It carries a vehicle's electric units, 5 kg in all, facing a rear door; 200 a year. Sizes are sideways from the middle, with heights above the floor in brackets. Two posts hold it by M5 threads in their outer sides, which end at ±181 (380, 500), 34 mm ahead of the units' seating plane. The posts' rear faces are 14 mm ahead of that plane. A moving apron comes down to 775 mm.

M4 screws, reaching 7 mm past the seating plane, hold drives at -100, -25, 50 (362, 514); standby supply -158 (377, 499); contactor 98, 166 (400); fuses 152 (451, 529); rail -160, -37, 86 (578); speaker 116, 160 (550, 622); controller -166, -14 (662, 730). A circuit board sits 6 mm off on M3 threads at 13, 88, 163 (651, 741).

One folded sheet carries everything, so it can be wired on the bench and fitted as a unit. Galvanised steel, 2 mm thick, needs no paint. It is laser cut with all its holes and folded twice.

The two flanges are 363 mm apart inside and go over the posts' threads, which measure 362 mm across. Set to the same 362 mm, they would have no play, and jam on posts that stand a little wide. The extra millimetre gives 0.5 mm of play on each side; the screws then draw the flanges in. They are 50 mm deep, which puts 13 mm of sheet beyond the screw holes. The plate's front face then stays 12 mm behind the posts, and the units' screw tips end 7 mm short of them.

The plate runs from 345 to 755 mm above the floor, 20 mm under the apron. Its upper 255 mm stand free above the higher screws, and the flanges run the full height to stiffen that part.

Two millimetres is too thin for M4 threads, so 23 holes of 5.4 mm take clinch nuts. Six of 4.2 mm take the board's standoffs.

CAD program (FreeCAD, mm):

```python
"""Backplate. Its face is z = 0, with y as the height above the floor; the flanges hug the rear posts."""

import FreeCAD as App
import Part
from FreeCAD import Vector

TUBE = 40
POST_X = 260
POST_Y = 160
BACK_X, BACK_T, BACK_Z, BACK_H, BACK_FLANGE = 294, 2, 345, 410, 50
BACK_SCREW_Z = (380, 500)
BACK_PLAY = 0.5  # on each side, to slip over the posts' rivet nuts; the screws draw it in
DRIVE_AT = [(y, 438) for y in (-100, -25, 50)]
DRIVE_EARS = [(0, -76), (0, 76)]
STANDBY_AT = (-158, 438)
STANDBY_EARS = [(0, -61), (0, 61)]
CONTACTOR_AT = (132, 400)
CONTACTOR_EARS = [(-34, 0), (34, 0)]
FUSE_AT = (152, 490)
FUSE_EARS = [(0, -39), (0, 39)]
DIN_Z = 578
DIN_SCREW_Y = (-160, -37, 86)
SPEAKER_AT = (138, 586)
SPEAKER_EARS = [(y, z) for y in (-22, 22) for z in (-36, 36)]
CONTROLLER_AT = (-90, 696)
CONTROLLER_EARS = [(y, z) for y in (-76, 76) for z in (-34, 34)]
BOARD_AT = (88, 696)
BOARD_HOLES = [(y, z) for y in (-75, 0, 75) for z in (-45, 45)]
CLEAR = {3: 3.4, 4: 4.5, 5: 5.5, 6: 6.6, 8: 9, 10: 11}  # ISO 273 medium
CLINCH_HOLE = {4: 5.4, 5: 6.4}
STANDOFF_HOLE = 4.2
RIVET_HEAD_T = 1
POST_SIDE = POST_Y + TUBE / 2 + RIVET_HEAD_T  # where the rivet nuts of the tower posts end


def shifted(points, by):
    return [(x + by[0], y + by[1]) for x, y in points]


def rounded_block(side, bottom, top, radius):
    """Block from -side to side along the plate's height, with its two upper long edges rounded."""
    block = Part.makeBox(2 * side, BACK_H, top - bottom, Vector(-side, BACK_Z, bottom))
    edges = [e for e in block.Edges
             if abs(e.CenterOfMass.z - top) < 1e-4 and abs(abs(e.CenterOfMass.x) - side) < 1e-4]
    return block.makeFillet(radius, edges)


UNIT_SCREW_AT = [p for at in DRIVE_AT for p in shifted(DRIVE_EARS, at)] + shifted(CONTACTOR_EARS, CONTACTOR_AT) + shifted(FUSE_EARS, FUSE_AT) \
    + shifted(SPEAKER_EARS, SPEAKER_AT) + shifted(CONTROLLER_EARS, CONTROLLER_AT) + shifted(STANDBY_EARS, STANDBY_AT)
DIN_SCREW_AT = [(y, DIN_Z) for y in DIN_SCREW_Y]

x = POST_SIDE + BACK_PLAY + BACK_T / 2
# the inside radius of the bends is one thickness
outside = rounded_block(x + BACK_T / 2, -BACK_FLANGE, 0, 2 * BACK_T)
inside = rounded_block(x - BACK_T / 2, -BACK_FLANGE - 1, -BACK_T, BACK_T)
plate = outside.cut(inside)

holes = [Part.makeCylinder(CLINCH_HOLE[4] / 2, BACK_T + 2, Vector(px, py, -BACK_T - 1))
         for px, py in UNIT_SCREW_AT + DIN_SCREW_AT]
holes += [Part.makeCylinder(STANDOFF_HOLE / 2, BACK_T + 2, Vector(px, py, -BACK_T - 1))
          for px, py in shifted(BOARD_HOLES, BOARD_AT)]
holes += [Part.makeCylinder(CLEAR[5] / 2, 2 * (x + BACK_T), Vector(-x - BACK_T, z, POST_X - BACK_X), Vector(1, 0, 0))
          for z in BACK_SCREW_Z]

result = plate.cut(holes)
Part.show(result)
```
